Air at 1.5 to 10 bar comes from behind the piston of a 12 mm cylinder, and this seal holds it over a 5 mm stroke. When the air is vented, a spring of only 4 N must slide the piston back, at -20 °C too, so drag matters as much as tightness. The seal sits on an 8 mm seat, 2.6 mm long. An 11.6 mm flange stands in front of it, which is the datum, and a 10 mm washer closes the seat behind. It is pushed onto the seat from the rear, flange side first. With the piston it then enters the bore washer side first, through a 30° lead-in that starts at 12.6 mm. The bore is smooth and greased. The upper temperature is 80 °C, and the yearly number 10,000.

A lip that pressure spreads can be light when there is none, so I choose a cup seal, moulded in TPU for wear. It opens to the rear.

The heel is 11.5 mm across and 0.7 mm thick, and lies wholly on the flange. The 7.8 mm bore grips the 8 mm seat by 0.2 mm, and has a lead at the front for pushing on. At 2.4 mm long the seal is never squeezed by the washer.

The lip rises from the heel to a sealing edge of 12.3 mm, 2.1 mm behind the flange. That is 0.3 mm of preload on the diameter, and less than the lead-in's 12.6 mm. The lip is 0.45 mm thick at its root, so it bends easily. Behind the edge a short nose falls to 11.9 mm, where the mould parts, so no flash touches the bore. I estimate 2 N of pressing force; the cold drag has to be measured.

The model, in build123d:

```python
"""Piston seal. The lip faces the pressure. z = 0 is the heel, which lies wholly on the piston's flange."""

import math
from build123d import *

LEAD = 0.2  # a side, where a seal or a close fit goes on
LEAD_ANGLE = 30
SEAL_SEAT_D = 8
SEAL_LENGTH = 2.4
SEAL_GRIP = 0.2  # on the diameter, on its seat
SEAL_HEEL_D = 11.5
SEAL_HEEL = 0.7
SEAL_ROOT_D = 9.4
SEAL_RIM_D = 9
LIP_D = 12.3  # the sealing edge, free
LIP_LENGTH = 1.4  # from the heel to that edge
LIP_ROOT = 0.45
LIP_NOSE = 0.25  # beyond the edge: it leads the lip in, and ends at the mould's parting
LIP_END_D = 11.9
LIP_TIP = 0.25
SEAL_BORE = SEAL_SEAT_D - SEAL_GRIP
LIP_END = SEAL_HEEL + LIP_LENGTH + LIP_NOSE


def half_section(*corners):
    """The half section of a round piece, from corners given as (diameter, z)."""
    with BuildSketch(Plane.XZ) as section:
        with BuildLine():
            Polyline(*[(d / 2, z) for d, z in corners], close=True)
        make_face()
    return section.sketch


def lead_length(step):
    """How long a lead-in is that narrows by step a side."""
    return step / math.tan(math.radians(LEAD_ANGLE))


outline = half_section(
    (SEAL_BORE + 2 * LEAD, 0), (SEAL_HEEL_D, 0), (SEAL_HEEL_D, -SEAL_HEEL), (LIP_D, -SEAL_HEEL - LIP_LENGTH),
    (LIP_END_D, -LIP_END), (LIP_END_D - 2 * LIP_TIP, -LIP_END), (SEAL_HEEL_D - 2 * LIP_ROOT, -SEAL_HEEL),
    (SEAL_ROOT_D, -SEAL_HEEL), (SEAL_RIM_D, -SEAL_LENGTH), (SEAL_BORE, -SEAL_LENGTH), (SEAL_BORE, -lead_length(LEAD)))
with BuildPart() as seal:
    revolve(outline, Axis.Z)

result = seal.part
```
